Under each rotor of a survey drone a round speed controller lies in a pod that is open below, and something has to close the pod and hold the board up. Taking the pod's axis and lower rim as datum, in mm: the opening is Ø48; the board's underside is 5.2 up, with holes of 2.7 at radius 19 and at 55°, 145° and 270°, under M2.5 threads in the pod; an antenna, replaced in one pod in four by a snap-in hole plug, hangs on the axis from an M6 stud that reaches 4.5 up and takes a nut 3 thick, and the stud may not stand out of its nut, because the board is close. Rain and condensation get in, at -10 to 50 °C. Four per aircraft make 1,600 a year.

Stud and nut settle the thickness: 4.5 less 3 leaves a plate of 1.5 mm. At 1,600 a year, plate and bosses come out of one straight-pull mould in PA6-GF30, which also keeps metal away from the board.

The disc is Ø47.6, so it drops into the opening with 0.2 mm all round. Three bosses rise to 5.2 mm and press the board against the pod, so the same three screws hold board and cover. Their uneven angles allow only one position.

Each boss is hollow from below, Ø5.3, up to a 2 mm floor. The screw heads sink into it, and 8 mm screws still reach well into the pod. The bosses have 1° of draft. Three Ø2.5 holes at radius 13 drain the pod. The antenna's hole is 6.2 mm, and in the fourth pod the plug closes it.

CAD program (CadQuery, mm):

```python
"""Pod cover. Its bosses press the speed controller onto the pod's lobes"""

import math
import cadquery as cq

FREE = {2: 2.3, 2.5: 2.8, 3: 3.4}  # clearance holes
DRAFT = 1
POD_H = 16
POD_ROOM_D = 48
LOBE_R = 19
LOBE_ANGLES = (55, 145, 270)
ESC_TOP = -1.2
COVER_T = 1.5
STUD_D = 6
BOARD_T = 1.6


def polar(r, angles):
    return [(r * math.cos(math.radians(a)), r * math.sin(math.radians(a))) for a in angles]


LOBES = polar(LOBE_R, LOBE_ANGLES)
POD_TOP = POD_H / 2
COVER_BOSS = POD_TOP + ESC_TOP - BOARD_T

bosses = (
    cq.Workplane("XY", origin=(0, 0, COVER_T))
    .pushPoints(LOBES)
    .circle(7.8 / 2)
    .extrude(COVER_BOSS - COVER_T, taper=DRAFT)
)

cover = (
    cq.Workplane("XY")
    .circle((POD_ROOM_D - 0.4) / 2)
    .circle((STUD_D + 0.2) / 2)
    .extrude(COVER_T)
    .union(bosses)
    .pushPoints(LOBES)
    .circle(5.3 / 2)
    .cutBlind(COVER_BOSS - 2, taper=DRAFT)
    .pushPoints(LOBES)
    .circle(FREE[2.5] / 2)
    .cutThruAll()
    .pushPoints(polar(13, (0, 100, 205)))  # drains
    .circle(2.5 / 2)
    .cutThruAll()
)

result = cover
```
